- Base for an end stop on a gantry's vertical column. One near each end of the travel: 24 a year.
- The column is a steel tube, 200 mm square, with a 5 mm wall. A carriage plate passes 49 mm in front of this wall.
- On the pad sits a replaceable stop block, 70 mm long (along the column), 40 mm wide and 30 mm high. Two M10 screws on its centre line, 36 mm apart, reach 11 mm below it.
- A shock absorber with a 27 mm head hits the end of the block, its axis 26.5 mm off the wall.
- Load: about 610 J taken over 50 mm, so some 12 kN along the column, rarely.
- The column is welded and painted.

A 5 mm wall can't hold M10 threads against a 12 kN blow, so the pad brings the thread depth. It is a piece of 40 mm flat bar in S235, sawn to 70 mm, drilled, tapped and welded on all round.

Thickness settles two things. The screws need 11 mm; 15 mm gives them that with some to spare. It also puts the stop block between 15 and 45 mm off the wall, so the absorber's head, from 13 to 40 mm, lands almost wholly on it, and 4 mm stay free to the carriage plate.

The outline equals the stop block's, 70 x 40 mm, so the block is backed everywhere. The weld is then 220 mm long. With a 4 mm throat that is 880 mm², and 12 kN shears it at about 14 MPa. The blow's lever of 26.5 mm adds about 18 MPa of bending.

Both threads go right through, which is simpler than blind ones.

The model, in CadQuery:

```python
"""Stop pad."""

import cadquery as cq

STOP_W = 40
STOP_L = 70
STOP_PAD_T = 15

STOP_HOLES = [(-18, 0), (18, 0)]

result = (
    cq.Workplane("XY")
    .rect(STOP_L, STOP_W)
    .extrude(STOP_PAD_T)
    .faces(">Z")
    .workplane(origin=(0, 0, STOP_PAD_T))
    .pushPoints(STOP_HOLES)
    .hole(10)
)
```
